Three wrist joints of a robot arm each have a small stepper behind a flat strain wave gearhead. One such part joins each pair. Datum: the motor's face, mm.
- Motor: 28 square, pilot 22 x 1.5, four M2.5 threads 4 deep on a 23 square. The flat on its 5 mm shaft begins 3 from the face.
- Gearhead: 50 square with cut corners, pilot 24 x 2. Four M3 screws pass from the motor's side, through this part, on a 41 square.
- The gearhead's input hub, 10 across, stands 5 out toward the motor and stops where the shaft's flat begins.
- The gearhead's grease must not leak at their joint.
- The motor is joined first, then the gearhead.
- Peak torque 3.3 N m. Keep it light. 900 a year.

The hub sets the distance: 5 mm of hub and 3 mm to the shaft's flat make a plate 8 mm thick. The outline copies the gearhead's 50 mm square with its cut corners.

The motor's threads face the plate, so its M2.5 screws must come from the gearhead's side. Their heads sink 3 mm and leave 5 mm of grip, and an 8 mm screw then has 3 mm of thread in the motor. The gearhead closes over them.

An O-ring of 40 x 1.5 mm lies in a groove round all four heads but inside the M3 holes, so those holes need no sealing. It seals only the gearhead's side: grease can still reach the motor's face through the bore and the M2.5 holes. So the motor's face goes on the plate with flange sealant, and its screws go in with thread lock.

The 22 mm bore centres the motor, and a recess 24 mm across and 2.5 mm deep centres the gearhead. Recess, groove and screw seats are all cut from one side of a 6061-T6 blank, which keeps the milling short.

The model, in build123d:

```python
"""Motor plate."""

import math
from types import SimpleNamespace as Sizes
from build123d import *

CLEAR = {2.5: 2.9, 3: 3.4, 4: 4.5, 5: 5.5, 6: 6.6, 8: 9}
COUNTERBORE = {2.5: 5, 3: 6, 4: 8, 5: 9.5, 6: 10.5}
PIN_LEAD = 0.3


def polar(r, angle):
    return r * math.cos(math.radians(angle)), r * math.sin(math.radians(angle))


def circle_of(d, n, start=0):
    return [polar(d / 2, start + 360 * k / n) for k in range(n)]


def square_of(side):
    return [(sx * side / 2, sy * side / 2) for sx, sy in ((1, 1), (-1, 1), (-1, -1), (1, -1))]


CENTRE = [(0, 0)]
MOTOR_O_RING = 40
GROOVE_DEEP = 1.15
GROOVE_W = 2
SMALL = Sizes(ratio=50, pitch_d=20.3, side=50, corner=4.7, flange_t=8.5, seat_d=44, pilot_d=24, pilot_h=2, spline_d=30, spline_w=4.5,
              spline_holes=circle_of(27, 6), spline_hole_d=1.8, cup_end=3.5, boss_d=12.5, boss_h=2, ring=(0, 9.5), race=(17.5, 4, 2),
              seal=(20.5, 7.5), out=10.5, spigot_h=2, screw=3, screws=circle_of(25.5, 6, 30), thread=6.2, hub_d=10, hub_h=5, shaft=5,
              set_screw=2.5, set_l=3, set_z=-11.25, balls=17)
GEARHEAD_SCREWS = square_of(41)
MOTOR_PLATE_T, MOTOR_PLATE_RECESS, MOTOR_PLATE_GRIP = 8, 2.5, 5
WRIST_MOTOR = Sizes(side=28, holes=square_of(23), pilot_d=22, pilot_h=1.5, front=6, stack=18.5, rear=8.5, gap_d=16, yoke_r=12.3, pole=3, coil=1.2,
                    shaft=5, shaft_l=15, flat_at=3, seal=10, bearing=(11, 4), encoder=38, length=53.5, wall=1)


def above(z):
    return Plane.XY.offset(z)


def below(z):
    """An underside at z; spots on it keep their x and y."""
    return Plane(origin=(0, 0, z), z_dir=(0, 0, -1), x_dir=(1, 0, 0))


def places(face, spots):
    """Spots are (x, y) on an upper or lower face, or (x, y, z) for the side that `face` looks to."""
    if isinstance(face, Plane):
        return [Location(Plane(origin=(x, y, face.origin.Z), z_dir=face.z_dir)) for x, y in spots]
    return [Location(Plane(origin=spot, z_dir=face)) for spot in spots]


DOWNWARD = (Align.CENTER, Align.CENTER, Align.MAX)


def drilled(face, spots, d, depth):
    with Locations(*places(face, spots)):
        Cylinder(d / 2, depth, align=DOWNWARD, mode=Mode.SUBTRACT)


def countersunk(face, spots, d, size):
    with Locations(*places(face, spots)):
        Cone(d / 2, d / 2 + size, size, align=DOWNWARD, mode=Mode.SUBTRACT)


def counterbored(face, spots, m, thick, grip):
    drilled(face, spots, CLEAR[m], thick)
    drilled(face, spots, COUNTERBORE[m], thick - grip)


def turned(*profile, mode=Mode.ADD):
    """Revolves (r, z) corners about z."""
    revolve(Plane.XZ * Face(Wire.make_polygon(profile)), axis=Axis.Z, mode=mode)


def ring(inner_d, outer_d, z0, z1, mode=Mode.ADD):
    turned((inner_d / 2, z0), (outer_d / 2, z0), (outer_d / 2, z1), (inner_d / 2, z1), mode=mode)


def slab(outline, z0, z1, mode=Mode.ADD, taper=0):
    extrude(above(z0) * outline, amount=z1 - z0, dir=(0, 0, 1), taper=taper, mode=mode)


def o_ring_groove(bore):
    """Its inner wall stretches the ring by 1 %, so that the ring stays in it."""
    return 1.01 * bore, 1.01 * bore + 2 * GROOVE_W


def gearhead_outline():
    with BuildSketch() as outline:
        Rectangle(SMALL.side, SMALL.side)
        chamfer(outline.vertices(), SMALL.corner)
    return outline.sketch


with BuildPart() as plate:
    slab(gearhead_outline(), 0, MOTOR_PLATE_T)
    top = above(MOTOR_PLATE_T)
    drilled(top, CENTRE, WRIST_MOTOR.pilot_d, MOTOR_PLATE_T)
    drilled(top, CENTRE, SMALL.pilot_d, MOTOR_PLATE_RECESS)
    countersunk(top, CENTRE, SMALL.pilot_d, PIN_LEAD)
    countersunk(below(0), CENTRE, WRIST_MOTOR.pilot_d, PIN_LEAD)
    ring(*o_ring_groove(MOTOR_O_RING), MOTOR_PLATE_T - GROOVE_DEEP, MOTOR_PLATE_T, mode=Mode.SUBTRACT)
    counterbored(top, WRIST_MOTOR.holes, 2.5, MOTOR_PLATE_T, MOTOR_PLATE_GRIP)
    drilled(top, GEARHEAD_SCREWS, CLEAR[3], MOTOR_PLATE_T)

result = plate.part
```
